- Needed: 200 a year, for an indoor transport vehicle. The part carries the pivot of its front cross beam, which has a castor at each end.
- Datum: the pivot axis, at the beam's middle plane; y rearward along the axis.
- Beam: 20 mm thick, underside 39 mm below the axis, swinging ±3°. It is dropped in before the pin.
- Two bearings, 52 mm outside and 15 wide, centred at y = -25.5 and 49.5, each kept in by a bore circlip (groove 55 x 2.15).
- Mounting face: flat steel, 60 mm below the axis. M8 threads at x = ±47, y = -28 and 52; 8 mm dowels at x = ±47, y = 12.
- Load: 4.5 kN upward from the beam; its castors' trail can move this 30 mm either way along the axis.
- Room: y -43 to 97, 55 mm above the axis, and 64 mm to either side, but 59 between y = -10 and 10.

The beam sits between its bearings, which keeps the overhang small. With the load 30 mm forward, the front one takes at most 4.5 × 79.5 / 75 = 4.8 kN.

The outline is the same all along the axis: a 116 mm foot, 14 mm thick, under a 70 mm body. That suits an extrusion in 6061-T6, sawn to 104 mm. This length leaves 7 mm beyond each bearing for its circlip.

A 26 mm slot, open at the top, takes the beam with 3 mm on each side. Its floor is 43 mm below the axis. At 3° the beam's underside drops to 40.9 mm at the edge of the body, which leaves 2.1 mm, and to 42 mm at the edge of the foot, whose top is 46 mm below the axis, so it clears. The 17 mm of metal left under the slot keeps the two halves as one piece, and the 52 mm bore runs straight through both, so the bearings line up. The dowel holes are 8.06 mm, to slip over fixed dowels.

CAD program (CadQuery, mm):

```python
"""Fork seat, cut from an extrusion. The cross beam swings in its slot, between the two bearings, which go in from either end.
Here z runs rearward along the pivot axis from the seat's front face, and y points up; the beam's middle plane, the brief's y = 0, is at z = 40."""

import cadquery as cq

SIDES = (1, -1)
CLEAR = {3: 3.4, 4: 4.5, 5: 5.5, 6: 6.6, 8: 9, 10: 11}  # clearance holes, ISO 273
LEAD_IN = 0.5


def corners(x, y, centre=(0, 0)):
    return [(centre[0] + a * x, centre[1] + b * y) for a in SIDES for b in SIDES]


GROUND_CLEARANCE, BASE_T = 32, 6
FLOOR = GROUND_CLEARANCE + BASE_T
ARM_T = 20
PIVOT_Z = 110
PAD_T = 12
BEARING_D, BEARING_W = 52, 15  # 6205
RING_L = 8
SLEEVE_L = 32
PIVOT_STACK = ARM_T + 2 * RING_L + 2 * BEARING_W + SLEEVE_L
SEAT_W = 70
SEAT_TOP = 35
SEAT_FOOT_W = 116
SEAT_FOOT_T = 14
SEAT_BOLT_X, SEAT_DOWEL_HOLE = 47, 8.06  # two dowels set the seat's place
SEAT_DROP = PIVOT_Z - FLOOR - PAD_T
CLIP_GROOVE, CLIP_SLOT = 55, 2.15  # DIN 472 for a bore of 52
FORK_END, FORK_PLAY, FORK_DROP, FORK_BOLT_Z = 7, 3, 43, 40  # the cross beam's seat: beyond each bearing, beside the beam, the slot under the pivot
FORK_L = PIVOT_STACK - RING_L + 2 * FORK_END
FORK_SLOT_Z, FORK_SLOT_W = FORK_END + BEARING_W + RING_L - FORK_PLAY, ARM_T + 2 * FORK_PLAY
FORK_GROOVES = (FORK_END - 0.1 - CLIP_SLOT, FORK_L - FORK_END + 0.1)


def seat_outline():
    foot = SEAT_FOOT_T - SEAT_DROP
    half = [(SEAT_FOOT_W / 2, -SEAT_DROP), (SEAT_FOOT_W / 2, foot), (SEAT_W / 2 + 3, foot), (SEAT_W / 2, foot + 3), (SEAT_W / 2, SEAT_TOP - 18), (SEAT_W / 2 - 18, SEAT_TOP)]
    return [*half, *[(-x, y) for x, y in half[::-1]]]


FORK_BOLTS = corners(SEAT_BOLT_X, FORK_BOLT_Z, (0, FORK_L / 2))
FORK_DOWELS = [(s * SEAT_BOLT_X, FORK_L / 2) for s in SIDES]

slot = cq.Workplane("XY", origin=(0, -FORK_DROP, FORK_SLOT_Z)).box(
    SEAT_FOOT_W, SEAT_FOOT_W, FORK_SLOT_W, centered=(True, False, False)
)
bore = cq.Workplane("XY").circle(BEARING_D / 2).extrude(FORK_L)

seat = cq.Workplane("XY").polyline(seat_outline()).close().extrude(FORK_L).cut(slot).cut(bore)
for z in FORK_GROOVES:
    seat = seat.cut(cq.Workplane("XY", origin=(0, 0, z)).circle(CLIP_GROOVE / 2).extrude(CLIP_SLOT))
seat = seat.faces("<Z or >Z").edges("%CIRCLE").chamfer(LEAD_IN)

sole = cq.Workplane("XZ", origin=(0, -SEAT_DROP, 0))
seat = seat.copyWorkplane(sole).pushPoints(FORK_BOLTS).hole(CLEAR[8])
seat = seat.copyWorkplane(sole).pushPoints(FORK_DOWELS).hole(SEAT_DOWEL_HOLE)

result = seat
```
